Every servo drive, 3,000 a year, needs a plate that shows its ratings and stays legible through years of hosing down. It sits on the drive's right side, on two grooved rivets of 2 mm with 3.5 mm heads, 90 mm apart on a level line; between them the cast surface falls back by up to 0.7 mm. There is free length of 5 mm in front of the front rivet and 15 mm behind the rear one; a label begins 13 mm above the rivet line, and 11 mm below it the flat side ends at an open step.

Legibility over years favours metal held by rivets over a glued film. The plate is 5052 aluminium, which resists water without paint, cut flat by laser, so it needs no tool of its own. Blank, it would show no ratings: they are engraved by laser, about 0.1 mm deep, before the plate is fitted. The model leaves their text out.

At 98 x 24 mm it reaches 4 mm past each rivet and stays 1 mm below the label. Its lower edge overhangs the step by 1 mm, in exchange for a little more height for text. The sheet is 0.6 mm thick and bridges the hollow between the rivets as a flat strip.

The two holes are 2.2 mm, 0.1 mm a side over the rivets, and the 3.5 mm heads cover them. The corners are rounded by 1 mm, so they do not catch a cloth or a hand. The long edges stand up to 0.7 mm off the casting, the lower one over the open step, and sharp from the laser they could cut a hand. So every plate is deburred all round, by 0.2 mm on both faces, before it is fitted; a cloth may still catch.

The model, in CadQuery:

```python
"""Rating plate; its ratings are engraved by laser before it is fitted."""

import cadquery as cq

PLATE_SIZE = (98, 24)
PLATE_THICK = 0.6
RIVET_SPAN = 90
RIVET_D = 2
SLIP_CORNER = 1
DEBURR = 0.2  # the long edges stand off the casting, within reach of a hand


def slip(size, thick):
    """A flat piece with round corners."""
    return (
        cq.Workplane("XY")
        .box(*size, thick, centered=(True, True, False))
        .edges("|Z")
        .fillet(SLIP_CORNER)
    )


plate = (
    slip(PLATE_SIZE, PLATE_THICK)
    .faces("<Z or >Z")
    .edges()
    .chamfer(DEBURR)
    .faces(">Z")
    .workplane(origin=(0, 0, PLATE_THICK))
    .pushPoints([(-RIVET_SPAN / 2, 0), (RIVET_SPAN / 2, 0)])
    .hole(RIVET_D + 0.2)
)

result = plate
```
